Two hydraulic hoses hang down to a lift carriage and are clamped there. Their clamp needs a seat on the carriage's steel side plate.

Count x forward from the plate's front edge and y outward from its outer face. The hoses come down at y = 50, centred on x = 28. The bought clamp is 36 wide along x and 30 long along the hoses. Their axes lie 13.5 above its foot, and one M6 screw goes through it along y. A lift chain, 19 across, runs at x = -15, y = 55, and must never touch. Behind, the mast rail begins at x = -39.5.

The load is the hoses' weight and their tug as the carriage moves, well under 200 N. The plate can be welded to. 300 a year, since the other side of the carriage clamps a cable in the same way.

The hoses' place fixes the clamp's seat at y = 50 - 13.5 = 36.5. It has to lie in front of the plate's edge, while the weld can only sit behind that edge. So the lug reaches forward: it is rooted from x = -32 to -2 and runs out to x = 46, the clamp's front edge.

I cut it from 20 mm S355 plate, the same steel as the carriage, and weld it on. The load is small. What sets the thickness is the M6 thread in its edge, which has 7 mm of steel on both sides. The tip is 20 deep behind the seat and takes a thread 12 deep.

The outer edge is straight at 36.5, so the chain, whose near side is at 45.5, passes 9 clear. The root stays 7.5 in front of the mast rail. The lug is flat and can be turned over for the carriage's other side.

The part in build123d (millimetres):

```python
"""Hose lug. Carries the clamp at the moving end of the hoses, clear of the chain.

Drawn in the truck's x and y: the side plate's front edge lies at x = -490 and its outer face at y = 280. The lug's underside is at z = 0.
"""

from build123d import *

X, Y, Z = Vector(1, 0, 0), Vector(0, 1, 0), Vector(0, 0, 1)
PLATE = 20
MAST_X = -605
RAIL_GAP = 5
INNER_TIP = 285
CHAIN_X = -505
SHEAVE_Y = 420
SHEAVE_W = 41
PULLEY_R = 90
PULLEY_W = 40
CLAMP_W = 36
CLAMP_H = 27
SHEAVE_X = CHAIN_X - 18
PULLEY_X = SHEAVE_X + SHEAVE_W
HOSE_X = PULLEY_X + PULLEY_W / 2
STRAND_Y = SHEAVE_Y - PULLEY_R
CARRIAGE_Y = INNER_TIP - RAIL_GAP
CARRIAGE_FRONT = 115


def at(origin, z_dir=Z, x_dir=None):
    z_dir = Vector(z_dir)
    return Location(Plane(origin, x_dir=x_dir or (Y if abs(z_dir.normalized().X) > 0.99 else (X - z_dir.normalized() * z_dir.normalized().X)), z_dir=z_dir))


def outline(points, radius=0):
    """A polygon with its corners rounded."""
    turning = sum(a[0] * b[1] - a[1] * b[0] for a, b in zip(points, [*points[1:], points[0]]))
    with BuildSketch() as sketch:
        Polygon(*(points if turning > 0 else points[::-1]), align=None)
        if radius:
            fillet(sketch.vertices(), radius)
    return sketch.sketch


edge, seat, front = MAST_X + CARRIAGE_FRONT, STRAND_Y - CLAMP_H / 2, HOSE_X + CLAMP_W / 2
with BuildPart() as lug:
    extrude(outline([(edge - 32, CARRIAGE_Y), (edge - 2, CARRIAGE_Y), (front, seat - 20), (front, seat), (edge - 32, seat)]), PLATE)
    with Locations(at((HOSE_X, seat, PLATE / 2), Y)):
        Hole(3, 12)

result = lug.part
```
